A palletizing robot arm of about 1,000 kg stands on a welded steel stand. This part closes the stand and carries the arm. Positions are from its centre, in mm.

- The arm's base rests on four milled pads, each within 135 to 290 in x and y of its corner. A pad's outer corner is rounded to a radius of 69, and its inner one is cut off from (135, 240) to (240, 135).
- Eight M20 screws hold it, at (±252, ±218) and (±218, ±252). Two 16 mm pins, 40 long and half sunk, locate it at (232, 168) and (−232, −168).
- Eight M12 levelling screws press down at (±270, ±168) and (±168, ±270).
- Below, it is welded to a box of 8 mm walls, 980 square outside, and to two ribs at y = ±300.
- A crash into the shoulder's end stop tips the arm with about 20 kN m; a waist crash twists it with about 25 kN m.
- Indoors, dusty; 500 a year.

The pads need one flat plane, but welding will warp any plate. I use 30 mm S235, 1,000 mm square, plasma cut, and mill it only after welding. Four round seats of 228 mm, 2 mm deep, are enough: each covers a pad, its anchors and its levelling screws, and the rest of the plate stays as rolled.

That leaves 28 mm under each pad, or 1.4 diameters of thread for the M20 anchors, so no nuts are needed inside the closed box. The arm turns, so it can also tip toward a corner, which pulls the two outermost screws with about 20,000 × 0.332 / 0.444 = 15 kN each. Anchor threads and pin holes are made from the milled seats.

The plate reaches 10 mm past the walls all round, which leaves a ledge for the weld. A 400 mm hole in the middle saves 30 kg. The outer edges get a 1.5 mm chamfer, more than a plasma cut strays, so that paint holds on them. Four 9 mm holes locate the plate for drilling.

The model, in CadQuery:

```python
"""Riser top."""

import cadquery as cq

ANCHORS = [(i * x, j * y) for i, j in ((1, 1), (-1, 1), (-1, -1), (1, -1)) for x, y in ((252, 218), (218, 252))]
BASE_DOWELS, BASE_DOWEL = [(232, 168), (-232, -168)], (16, 40)  # one round pin and one relieved

RISER_SIDE = 1000
RISER_TOP_T = 30
RISER_EDGE = 1.5  # more than a plasma cut strays
RISER_SEAT = RISER_TOP_T - 2  # four seats for the base's pads are milled after welding; they leave 1.4 diameters of thread for the anchor screws

plate = (
    cq.Workplane("XY")
    .box(RISER_SIDE, RISER_SIDE, RISER_TOP_T, centered=(True, True, False))
    .edges("|Z").fillet(10)
    .faces("|Z").edges().chamfer(RISER_EDGE)
)

result = (
    plate.faces(">Z").workplane(origin=(0, 0, RISER_TOP_T))
    .hole(400)
    # tooling holes
    .polarArray(540 / 2, 0, 360, 4).hole(9)
    # seats
    .rarray(2 * 205, 2 * 205, 2, 2).circle(228 / 2).cutBlind(RISER_SEAT - RISER_TOP_T)
    # robot anchors
    .pushPoints(ANCHORS).hole(20)
    # dowel holes
    .pushPoints(BASE_DOWELS).circle(BASE_DOWEL[0] / 2).cutBlind(RISER_SEAT - RISER_TOP_T - BASE_DOWEL[1] / 2)
)
```
